Six posts carry the upper frame of a tracked slope mower on its two track beams. This one stands at the rear of each side.

Measured from the centre of its foot, along and square to the side rail:

- The head's centre lies 75 mm forward and 311 mm up, directly under a flat fender sheet parallel to the rail.
- A pad on the track beam backs the outer face for the lowest 38 mm.
- The side rail backs the inner face, from 290 mm up. Pad and rail faces are parallel and 30 mm apart.
- Flat 3 mm plates tie its front and rear faces to the rail, so these must be flat near the head.
- Loads at the head: 420 N sideways on a 40° bank, and 800 N down over bumps.
- The foot's edges can be touched by hand.

Quantity: 600 a year, used outdoors.

Pad and rail stand 30 mm apart, so a tube 30 mm deep fits between them without packing. I choose 50 × 30 × 2 mm in S235. The 50 mm side gives long welds on both neighbours, and the narrow faces keep a flat of 22 mm for the tie plates.

Sideways load bends the tube in its weak direction. Between pad and rail about 260 mm is free, so 420 N gives at most 109 N m and 38 MPa. That leaves mild steel ample room for unequal sharing between posts.

The piece is sawn 320 mm long on its axis. The foot is square. The head is mitred 13.5°, the post's lean from square to the rail, so that it lies flat under the fender instead of pushing a corner into it. The foot's edges are broken by 0.3 mm.

The model, in FreeCAD:

```python
"""Rear post. The origin is the centre of its foot; z runs up the post's own axis, which leans 13.5 degrees forward from square to the side rail, and x points to the rear."""

import math
import FreeCAD as App
import Part
from FreeCAD import Vector

EDGE_BREAK = 0.3  # brushed onto the open edges of pieces too large to tumble, before they are coated
POST = (50, 30, 2)
POST_FOOT_Z = 160
POSTS = {"front": (-445, 24), "middle": (-30, 22), "rear": (387, -16)}  # foot x, lean to the rear
RAKE, FENDER_TOP = 2.5, 456
BODY = App.Placement(Vector(0, 0, FENDER_TOP), App.Rotation(Vector(0, 1, 0), -RAKE))
FENDER_T = 1.5


def rounded_rectangle(width, height, radius):
    x, y = width / 2, height / 2
    cx, cy = x - radius, y - radius
    up = Vector(0, 0, 1)
    return Part.Face(Part.Wire([
        Part.makeLine(Vector(-cx, -y, 0), Vector(cx, -y, 0)),
        Part.makeCircle(radius, Vector(cx, -cy, 0), up, 270, 360),
        Part.makeLine(Vector(x, -cy, 0), Vector(x, cy, 0)),
        Part.makeCircle(radius, Vector(cx, cy, 0), up, 0, 90),
        Part.makeLine(Vector(cx, y, 0), Vector(-cx, y, 0)),
        Part.makeCircle(radius, Vector(-cx, cy, 0), up, 90, 180),
        Part.makeLine(Vector(-x, cy, 0), Vector(-x, -cy, 0)),
        Part.makeCircle(radius, Vector(-cx, -cy, 0), up, 180, 270),
    ]))


def tube_section(width, height, wall):
    """A hollow section with outside corners of two walls' radius."""
    outside = rounded_rectangle(width, height, 2 * wall)
    inside = rounded_rectangle(width - 2 * wall, height - 2 * wall, wall)
    return outside.cut(inside).Faces[0]


def post_cut(which):
    """A post's length on its axis, and the mitre that lays its head under the fender."""
    foot_x, lean = POSTS[which]
    under = BODY.inverse().multVec(Vector(foot_x, 0, POST_FOOT_Z)).z
    return (-FENDER_T - under) / math.cos(math.radians(lean + RAKE)), lean + RAKE


which = "rear"

length, mitre = post_cut(which)
post = tube_section(*POST).extrude(Vector(0, 0, length + POST[0]))

# everything above the mitre
waste = Part.makeBox(4 * POST[0], 4 * POST[0], 4 * POST[0], Vector(-2 * POST[0], -2 * POST[0], 0))
waste.Placement = App.Placement(Vector(0, 0, length), App.Rotation(Vector(0, 1, 0), -mitre)) * waste.Placement
post = post.cut(waste).Solids[0]

foot_edges = [e for e in post.Edges if e.BoundBox.ZMax < 0.01]
post = post.makeChamfer(EDGE_BREAK, foot_edges)

result = post
Part.show(result)
```
